Behind the column of our walk-behind lifter, a beam must carry the steering head and part of the ballast. Sizes are from the floor under the steering axis.

- The column is a tube 100 mm wide, with its corners rounded to 16 mm. Its rear face leans back 15 degrees going up, and lies 229 mm ahead of the axis at a height of 425 mm.
- The steering tube, 80 mm outside, stands upright on the axis from 327 to 587 mm high.
- A 40 mm ballast bar crosses 65 mm ahead of the axis, 430 mm up. Ballast slabs lie flat against planes 50 mm either side of the middle.
- Drive cables pass vertically 145 mm ahead, in 40 mm grommets.
- The rear ballast block bears on a plane 145 mm behind.
- The steering fork turns below, with its top at 325 mm.

The wheel pushes up with 7 kN, doubled by bumps. Make 300 a year.

Everything here either passes through the beam or lies against its sides, which points to a hollow section. I saw it from 160 x 100 x 8 mm S355 tube. The 100 mm width matches the column and the ballast planes, and the 84 mm inside takes the 80 mm steering tube with 2 mm to spare each side.

The front is cut at 15 degrees to lie flat on the column for welding. Only the middle 68 mm touch: at the side walls the column's rounded corners fall away, by 2 mm at the wall's inside and 16 mm at its outside. These flares are filled with weld and ground flush, as the ballast slabs lie against them. The underside sits at 345 mm, 20 mm above the fork. Vertical holes are 80.4 mm for the steering tube and 40 mm for the cables; a 40.4 mm cross hole takes the ballast bar. Between bar and steering tube 5 mm is left.

Bending is mild: 14 kN at 229 mm is 3.2 kN m at the column, and about 20 MPa in this section. The fit of the parts sets its size, not strength.

The model, in CadQuery:

```python
"""Tail beam. x runs rearward from the front axle, with the steering axis at 1450. The solid's z = 0 is the beam's mid-height, 425 above the floor; the heights in the constants are from the floor."""

from math import cos, radians, tan
import cadquery as cq

PIVOT_X, PIVOT_Z, LEAN = 1330, 1220, 15
COLUMN_D, COLUMN_W, COLUMN_T = 200, 100, 8
TAIL_H, TAIL_Z, TAIL_END = 160, 345, 1595
TAIL_WAY_X, TAIL_WAY_D = 1305, 40  # the drive's cables pass here


def column_x(z, behind=0):
    """x at height z of a line that lies so far behind the column's axis."""
    return PIVOT_X - (PIVOT_Z - z) * tan(radians(LEAN)) + behind / cos(radians(LEAN))


WEIGHT_BOLT_X = (1185, 1385)
WEIGHT_BOLT_Z = 430
WHEELBASE = 1450
STEER_TUBE_D = 80

TAIL_FROM = column_x(TAIL_Z + TAIL_H / 2, COLUMN_D / 2)
TAIL_SLANT = TAIL_H / 2 * tan(radians(LEAN))

# Cold-formed hollow section, EN 10219.
bore = (
    cq.Workplane("YZ", origin=(TAIL_END, 0, 0))
    .rect(COLUMN_W - 2 * COLUMN_T, TAIL_H - 2 * COLUMN_T)
    .extrude(TAIL_FROM - TAIL_END - TAIL_H / 2)
    .edges("|X")
    .fillet(COLUMN_T)
)

tail = (
    cq.Workplane("XZ")
    .polyline(
        [
            (TAIL_FROM - TAIL_SLANT, -TAIL_H / 2),
            (TAIL_END, -TAIL_H / 2),
            (TAIL_END, TAIL_H / 2),
            (TAIL_FROM + TAIL_SLANT, TAIL_H / 2),
        ]
    )
    .close()
    .extrude(COLUMN_W / 2, both=True)
    .edges("|X")
    .fillet(2 * COLUMN_T)
    .cut(bore)
)

tail = (
    tail.copyWorkplane(cq.Workplane("XY", origin=(0, 0, TAIL_H / 2)))
    .pushPoints([(WHEELBASE, 0)])
    .hole(STEER_TUBE_D + 0.4)
)
tail = (
    tail.copyWorkplane(cq.Workplane("XY", origin=(0, 0, TAIL_H / 2)))
    .pushPoints([(TAIL_WAY_X, 0)])
    .hole(TAIL_WAY_D)
)
tail = (
    tail.copyWorkplane(cq.Workplane("XZ", origin=(0, -COLUMN_W / 2, 0)))
    .pushPoints([(WEIGHT_BOLT_X[1], WEIGHT_BOLT_Z - TAIL_Z - TAIL_H / 2)])
    .hole(40.4)
)

result = tail
```
